Lining for the stiff U-shaped brace on a paraplegic exoskeleton wearer's right thigh. Positions are (behind, below) the hip axis, in mm.

- Brace: 164 wide outside, 3 thick, open in front from -46, with its rear face at 97. Its outer rear corner has a 68 radius and its inner one 56.
- It reaches from 70 to 246 below. Its inner wall starts only at 120, because the crotch is at 80.
- Two windows, 35 high, from 134 to 169 below, open most of its rear. Aluminium bands stiffen the wall above and below them.
- Screw heads 12 across and 3.2 high: outer wall, at (±20, 116) and (±20, 187).
- Rivet caps 9 across and 1.1 high: outer wall (-36, 92) and (-36, 190); inner wall (-36, 141), (-36, 190), (34, 128) and (34, 199).
- Hook-tape discs, 18 across, lie under the caps at -36.
- A driver must pass both walls at (±10, 210), and the inner wall at (±20, 187).
- Load: 475 N, mostly on the rear.
- Ten a year; removable for washing.

The skin under this pad has no feeling, so screw heads and the upper and front edges must be covered. It is 6 mm foam, cut flat by laser and shaped over a form to the inside of the brace.

On the rear it covers roughly 23,000 mm². The brace's windows leave about 4,700 mm² of that without backing, so 475 N on the other 18,300 mm² gives about 26 kPa. The foam runs 6 mm past the brace's front edges and 4 to 6 mm above its rear and inner edges. On the outer wall it rises 34 mm above the brace; below, it ends 6 mm short. Its upper edge slopes down behind the thigh to 116 mm on the inner side, clear of the crotch.

Holes of 13 mm sink the screw heads almost 3 mm below the surface, and 10 mm holes clear the rivet caps. Round the strap rivets, the loop backing holds on the hook discs, so the pad peels off. Holes of 9 and 11 mm let a driver through with the pad in place.

CAD program (FreeCAD, mm):

```python
"""Thigh pad right."""

import math
import FreeCAD as App
import Part
from FreeCAD import Vector

HOLE_PITCH = 10
BRACE_X = 20
BRACE_ROWS = (-116, -187)
TONGUE_ROWS = (-210, -260)
BRACE_T = 3
PAD_T = 6
PAD_HOLE = 13
BAND_W = (34, 10)
BAND_RIVET = 34
BAND_DROP = (BAND_W[0] - BAND_W[1]) / 2  # the bands behind the brace taper at their upper edge only, so their rivets sit this far below the screw rows
CROTCH_Z, CROTCH_STEP = -120, (78, 98)  # a thigh brace's inner wall ends 40 below the crotch; the slope down to it, in the rear wall
THIGH_CUFF = dict(w=164, rear=97, r=(68, 56), z=(-246, -70), pad=(-240, -36), pad_front=(-52, -52), anchors=(-36, -36), rows=(-92, -190), drops=(49, 0))
Y = Vector(0, 1, 0)


def rods(points, way, d, length):
    """Plain round holes."""
    return [Part.makeCylinder(d / 2, length, Vector(*p), way) for p in points]


def outline(*corners):
    """A closed outline through corners (x, y, z, radius)."""
    points = [Vector(*c[:3]) for c in corners]
    bends = []
    for k, c in enumerate(corners):
        p = points[k]
        if len(c) < 4:
            bends.append((p, None, p))
            continue
        r = c[3]
        before = (points[k - 1] - p).normalize()
        after = (points[(k + 1) % len(points)] - p).normalize()
        half = before.getAngle(after) / 2
        back = r / math.tan(half)
        mid = p + (before + after).normalize() * (r / math.sin(half) - r)
        bends.append((p + before * back, mid, p + after * back))
    edges = []
    for k, (start, mid, end) in enumerate(bends):
        edges.append(Part.LineSegment(bends[k - 1][2], start).toShape())
        if mid is not None:
            edges.append(Part.Arc(start, mid, end).toShape())
    return Part.Face(Part.Wire(edges))


def round_end(part, x, y, heights, r):
    """Rounds the corners of a strip at its end (x, y)."""
    corners = [Vector(x, y, z) for z in heights]
    edges = [e for e in part.Edges if any(e.CenterOfMass.distanceToPoint(p) < 0.01 for p in corners)]
    return part.makeFillet(r, edges)


def pad_strip(cuff):
    """The pad's strip, before its edges are cut."""
    low, high = cuff["pad"]
    a, b = cuff["pad_front"]
    r0, r1 = cuff["r"]
    w, rear = cuff["w"], cuff["rear"]
    o, i = BRACE_T, BRACE_T + PAD_T  # outer and inner face, inward from the cuff
    section = outline((a, o, low), (rear - o, o, low, r0 - o), (rear - o, w - o, low, r1 - o), (b, w - o, low),
                      (b, w - i, low), (rear - i, w - i, low, r1 - i), (rear - i, i, low, r0 - i), (a, i, low))
    return section.extrude(Vector(0, 0, high - low))


def anchor_holes(cuff, d):
    wall = BRACE_T + PAD_T
    holes = rods([(cuff["anchors"][0], 0, z) for z in cuff["rows"]], Y, d, wall)
    holes += rods([(cuff["anchors"][1], cuff["w"], z - drop) for z, drop in zip(cuff["rows"], cuff["drops"])], -Y, d, wall)
    return holes


def screw_ways(cuff, d):
    """Holes for the brace's screws, ways to those that set the link's length, and ways for the driver through the wall opposite."""
    wall, rows = BRACE_T + PAD_T, [z for z in TONGUE_ROWS if z > cuff["z"][0]]
    holes = rods([(s * BRACE_X, 0, z) for s in (-1, 1) for z in BRACE_ROWS], Y, d, wall)
    holes += rods([(s * HOLE_PITCH, 0, z) for s in (-1, 1) for z in rows], Y, 11, wall)
    holes += rods([(s * x, cuff["w"], z) for s in (-1, 1) for x, heights in ((BRACE_X, BRACE_ROWS[1:]), (HOLE_PITCH, rows)) for z in heights], -Y, 9, wall)
    return holes


def band_rivet_holes(cuff, d):
    return rods([(BAND_RIVET, cuff["w"], z - BAND_DROP) for z in BRACE_ROWS], -Y, d, BRACE_T + PAD_T)


def crotch_cut(cuff, rear, inner):
    """What a thigh cuff loses, seen from behind: its upper edge falls from the height rear to the height inner."""
    start, far, x = CROTCH_STEP[0] - 18, cuff["w"] + 10, -cuff["w"]
    face = outline((x, start, rear), (x, CROTCH_STEP[0], rear, 12), (x, CROTCH_STEP[1], inner, 12), (x, far, inner), (x, far, 0), (x, start, 0))
    return face.extrude(Vector(2 * cuff["w"], 0, 0))


def make_pad(cuff):
    low, high = cuff["pad"]
    rear, inner = cuff["z"][1] + 6, CROTCH_Z + 4
    middle = BRACE_T + PAD_T / 2
    part = pad_strip(cuff).cut(crotch_cut(cuff, rear, inner))
    part = round_end(part, cuff["pad_front"][0], middle, [high], 42)
    part = round_end(part, cuff["pad_front"][0], middle, [low], 25)
    part = round_end(part, cuff["pad_front"][1], cuff["w"] - middle, [low, inner], 25)
    # lower behind the limb
    lower = outline((12, 0, high + 5), (12, 0, high), (26, 0, rear), (140, 0, rear), (140, 0, high + 5))
    part = part.cut(lower.extrude(Vector(0, cuff["w"], 0)))
    part = part.cut(anchor_holes(cuff, 10) + band_rivet_holes(cuff, 10) + screw_ways(cuff, PAD_HOLE))
    return part.removeSplitter()


shape = make_pad(THIGH_CUFF)

result = shape.mirror(Vector(0, 0, 0), Y)
Part.show(result)
```
